- Fixes a glass encoder disc to the end of a motor shaft turning at up to 5,000 rpm. The disc runs 0.15 mm from a fixed mask, so it must run flat.
- Datum: the hub's front face, which rests on a shim 10 mm across.
- Shaft seat: 4.99 mm round, from 0 to 6.5 mm. The hub must turn freely on it until it is set, then lock at any angle.
- Disc: bore 9, outside 25, 1 thick, lying from 0.5 to 1.5 mm. It is centred by its own lines and then glued. Its tracks begin 9 mm from the axis.
- A lamp tube stands 7.25 mm from the axis, beginning 3.5 mm behind the datum. A board crosses at 8 mm.
- 20,000 needed each year.

Flat running decides how this is made. The disc's seat and the 5 mm bore are cut in one chucking, so they are square to each other. Free-cutting brass turns and taps cleanly at this size.

The spigot is 8.8 mm in the disc's 9 mm bore. That leaves 0.1 mm all round to shift the disc until its lines run true, before the glue sets. The disc lies against the shoulder at 1.5 mm.

The body is 13 mm across, which keeps it off the tracks and 0.75 mm from the lamp tube. It gives 4 mm of wall, just enough to hide an M2.5 x 4 set screw. Two of them, at right angles and 4.2 mm from the front face, push the hub against the far side of the shaft and lock it at any angle. The hub is 6.5 mm long, the full length of its seat.

The model, in CadQuery:

```python
"""Disc hub."""

import cadquery as cq

LEAD_IN = 0.3
DISC_BORE = 9
HUB_D, HUB_L, HUB_BORE, HUB_SPIGOT_D, HUB_SPIGOT_L = 13, 6.5, 5, DISC_BORE - 0.2, 1.5  # the disc has room to be centred by its lines
SET_SCREW_Z = 4.2
SET_SCREW_D = 2.5

bore, spigot, body = HUB_BORE / 2, HUB_SPIGOT_D / 2, HUB_D / 2
hub = (
    cq.Workplane("XZ")
    .polyline([(bore + LEAD_IN, 0), (spigot - LEAD_IN, 0), (spigot, LEAD_IN), (spigot, HUB_SPIGOT_L), (body, HUB_SPIGOT_L),
               (body, HUB_L), (bore, HUB_L), (bore, LEAD_IN)])
    .close()
    .revolve(360, (0, 0), (0, 1))
)
for plane in ("YZ", "ZX"):
    hub = hub.cut(cq.Workplane(plane, origin=(0, 0, SET_SCREW_Z)).circle(SET_SCREW_D / 2).extrude(HUB_D))

result = hub
```
